This piece joins the welding torch's neck to the robot's crash sensor. A bent torch must come off and a new one go on with its tip in the same place.

Zero is the sensor's end face, counting toward the tip. The sensor has a 20 mm bore, free for 3 mm, and a 3 mm pin hole 13.5 mm off the axis. A union nut comes on from the front; its M36 × 1.5 thread, 34.38 mm at the crests, must pass over this piece, and its 31.3 mm opening must pull on a shoulder at 15. The neck is 15 mm brass tube, seated from 38 to 64, with a 12 mm insulated core running on through the centre. A clamp with a 19 mm bore grips from 53 to 64; ahead of that, to 83, it grips the neck itself. A 3 mm pin at 58.5 goes through clamp, body and neck, 90° anticlockwise from the sensor's pin, seen from the tip. Allow 100 N sideways at the tip, 250 mm out. Hot, with spatter. 400 a year.

Apart from two pin holes, the interfaces are round and on one axis, so the body is turned from C360 brass. It cuts cleanly and expands like the brass neck, so their fit holds when hot.

A 19.96 mm spigot, 2.5 mm long, centres it in the sensor. A 3 mm pin with a relieved head clocks it: the hole here is reamed to 2.99 mm to grip the pin. The 34.2 mm collar gives the union nut its shoulder, and everything ahead of it is 31 mm or less, so the nut slides on from the front.

The neck sits 26 mm deep in a 15.04 mm bore, against a stop where the bore narrows to 12.2 mm for the core. The nose is 18.96 mm across for the clamp. At its root, 100 N × 197 mm = 19.7 N m gives about 49 MPa, even if the neck inside carried nothing. Paint covers only the round surfaces between the collar and the nose. The spigot, collar, nose, bores, pin holes and the faces that meet sensor, nut and clamp are masked: spigot and nose have only 0.02 mm a side, which a coat of paint would fill.

CAD program (build123d, mm):

```python
"""Torch body. z runs along the axis toward the tip; the sensor's end face, the brief's zero, is at z = 259. The sensor's pin is on +x."""

import math
from typing import NamedTuple
from build123d import *

PITCH = {2.5: 0.45, 3: 0.5, 4: 0.7, 5: 0.8, 6: 1, 8: 1.25, 10: 1.5, 12: 1.75, 14: 2, 16: 2}
TAP_DRILL = {2.5: 2.05, 3: 2.5, 4: 3.3, 5: 4.2, 6: 5, 8: 6.8, 10: 8.5, 12: 10.2, 14: 12, 16: 14}
CENTRE = [(0, 0)]


class Holes(NamedTuple):
    """Holes at places on a face whose z points out of the metal. kind: drill, tap, ream, jig (reamed to its point in a jig), or spot (flat-bottomed); fine: a thread's pitch, if it isn't coarse."""
    name: str
    face: Plane
    at: list
    d: float
    depth: float
    kind: str = "drill"
    through: bool = False
    fine: float = 0


class Bore(NamedTuple):
    """Round, flat-bottomed recesses. fit: an H7 seat; cored: the hole that is there before; lead: the chamfer at the mouth."""
    name: str
    face: Plane
    at: list
    d: float
    depth: float
    fit: bool = False
    cored: float = 0
    lead: float = 0


class Pocket(NamedTuple):
    """A milled pocket, window or slot."""
    name: str
    face: Plane
    shape: list
    depth: float


class Flat(NamedTuple):
    """A pad or rim that is faced down to its plane. rim: its width, if the middle is open."""
    name: str
    face: Plane
    shape: list
    stock: float
    rim: float = 0


class Groove(NamedTuple):
    """A ring groove in a face, by its mean diameter."""
    name: str
    face: Plane
    d: float
    width: float
    depth: float


def up(z, x=0, y=0):
    return Plane((x, y, z), (1, 0, 0), (0, 0, 1))


def down(z, x=0, y=0):
    """A face that looks down; its y runs against the piece's."""
    return Plane((x, y, z), (1, 0, 0), (0, 0, -1))


def far(y, x=0, z=0):
    """A face that looks along +y; places on it are (x, -z)."""
    return Plane((x, y, z), (1, 0, 0), (0, 1, 0))


def polar(r, angle, x=0, y=0):
    return x + r * math.cos(math.radians(angle)), y + r * math.sin(math.radians(angle))


def stepped(start, *lengths, edge=0.0):
    """One side of a turned outline from z = start: (diameter, to z) for each length; edge: the lead-in at both ends, negative in a bore."""
    side = [(d / 2, z) for (d, end), (_, begin) in zip(lengths, ((0, start), *lengths)) for z in (begin, end)]
    if edge:
        (r0, z0), (r1, z1) = side[0], side[-1]
        side = [(r0 - edge, z0), (r0, z0 + abs(edge)), *side[1:-1], (r1, z1 - abs(edge)), (r1 - edge, z1)]
    return side


def sleeve(start, outside, bore, edge=0.0, lead=0.0):
    """A turned outline from its outside and its bore, both as lengths (diameter, to z)."""
    return stepped(start, *outside, edge=edge) + stepped(start, *bore, edge=-lead)[::-1]


def wrap(shape, inset=0.0, least=0.3):
    """The arcs of a shape's outline, drawn in by inset: (centre x, centre y, r, heading in, turn), angles in degrees."""
    if len(shape) == 1:
        return [(*shape[0][:2], shape[0][2] - inset, 90, 360)]
    headings = [math.degrees(math.atan2(y1 - y0, x1 - x0) - math.asin((r1 - r0) / math.hypot(x1 - x0, y1 - y0)))
                for (x0, y0, r0), (x1, y1, r1) in zip(shape, shape[1:] + shape[:1])]
    arcs = []
    for (x, y, r), a, b in zip(shape, headings[-1:] + headings[:-1], headings):
        turn = (b - a) % 360 if r > 0 else -((a - b) % 360) if r < 0 else (b - a + 180) % 360 - 180
        left = r - inset if not inset else max(r - inset, least) if r > 0 else min(r - inset, -least)  # a corner stays round
        arcs.append((*polar(round(left - r + inset, 9) / math.cos(math.radians(turn / 2)), a + turn / 2 + 90, x, y), left, a, turn))
    return arcs


def on_arc(arc, part):
    x, y, r, heading, turn = arc
    return polar(r, heading + part * turn - 90, x, y)


FIT = 0.04  # comes off a spigot
TIGHT = 0.01  # comes off the hole that grips the sensor's pin
TORCH_PIN = 3
TORCH_PIN_L = 8
NUT_SHOULDER = 274
NUT_THREAD = 36
SENSOR_END = 259
BODY_END = 312
NOSE_END = 323
NECK_D = 15
NECK_Z = 297
SLEEVE_D = 12
LINER_D = 20
NOSE_D, NECK_PIN_Z = 19, (BODY_END + NOSE_END) / 2
TORCH_BODY = sleeve(SENSOR_END - 2.5, [(LINER_D - FIT, SENSOR_END), (NUT_THREAD - 1.8, NUT_SHOULDER), (31, NECK_Z), (28, 303), (24, 306), (28, BODY_END), (NOSE_D - FIT, NOSE_END)],
                    [(SLEEVE_D + 0.2, NECK_Z), (NECK_D + FIT, NOSE_END)], 0.5)
BODY_PIN = Holes("dowel hole", down(SENSOR_END), [(13.5, 0)], TORCH_PIN - TIGHT, TORCH_PIN_L / 2, "ream")  # undersize, to grip its diamond pin
NECK_PIN, NOSE_PIN = (Holes("hole for the neck's pin", far(d / 2, 0, NECK_PIN_Z), CENTRE, TORCH_PIN, 2.5, "ream", True) for d in (NECK_D, NOSE_D))


def outline(shape, inset=0.0, z=0.0):
    arcs, edges = wrap(shape, inset), []
    if len(arcs) == 1:
        return Wire.make_circle(arcs[0][2], up(z, *arcs[0][:2]))
    for arc, after in zip(arcs, arcs[1:] + arcs[:1]):
        if arc[2]:
            edges.append(Edge.make_three_point_arc(*((*on_arc(arc, part), z) for part in (0, 0.5, 1))))
        edges.append(Edge.make_line((*on_arc(arc, 1), z), (*on_arc(after, 0), z)))
    return Wire(edges)


def sketch(shape, face=Plane.XY, inset=0.0):
    return face * Face(outline(shape, inset))


def turned(profile):
    """The sketch of a turned outline (radius, z)."""
    return Face(Wire.make_polygon([(r, 0, z) for r, z in profile]))


def spun(profile, face=Plane.XY):
    return face * Solid.revolve(turned(profile), 360, Axis.Z)


def drilled_depth(holes):
    return holes.depth + (0 if holes.through else {"drill": 0, "jig": 0, "spot": 0, "ream": 2, "tap": 3 * PITCH.get(holes.d, 1)}[holes.kind])


def cutters(feature):
    face = feature.face
    if isinstance(feature, Flat):
        return [Solid.extrude(sketch(feature.shape, face), face.z_dir * (feature.stock + 1))]
    if isinstance(feature, Pocket):
        return [Solid.extrude(sketch(feature.shape, face), face.z_dir * -feature.depth)]
    r, depth = feature.d / 2, feature.depth
    if isinstance(feature, Groove):
        return [spun([(r + a * feature.width / 2, z) for a, z in ((-1, 0), (1, 0), (1, -depth), (-1, -depth))], face)]
    if isinstance(feature, Bore):
        side = [(r + feature.lead, 0), (r, -feature.lead)] if feature.lead else [(r, 0)]
        side += [(r, -depth), (0, -depth)]
    elif feature.through or feature.kind == "spot":
        side = [(r, 0), (r, -depth), (0, -depth)]
    else:
        core, deep = {"drill": r, "jig": r, "ream": r - 0.1, "tap": TAP_DRILL.get(feature.d, 0) / 2}[feature.kind], drilled_depth(feature)
        side = [(r, 0), (r, -depth), *([(core, -depth), (core, -deep)] if core < r else []), (0, -deep - core * math.tan(math.radians(20)))]
    tool = spun([(0, 0), *side])
    return [face.location * Pos(*place) * tool for place in feature.at]


def machine(*features):
    """Takes faces, pockets, bores and holes out of the part that is being built."""
    add([cutter for feature in features for cutter in cutters(feature)], mode=Mode.SUBTRACT)


with BuildPart() as torch:
    revolve(turned(TORCH_BODY), Axis.Z)
    machine(BODY_PIN, NOSE_PIN)

result = torch.part
```
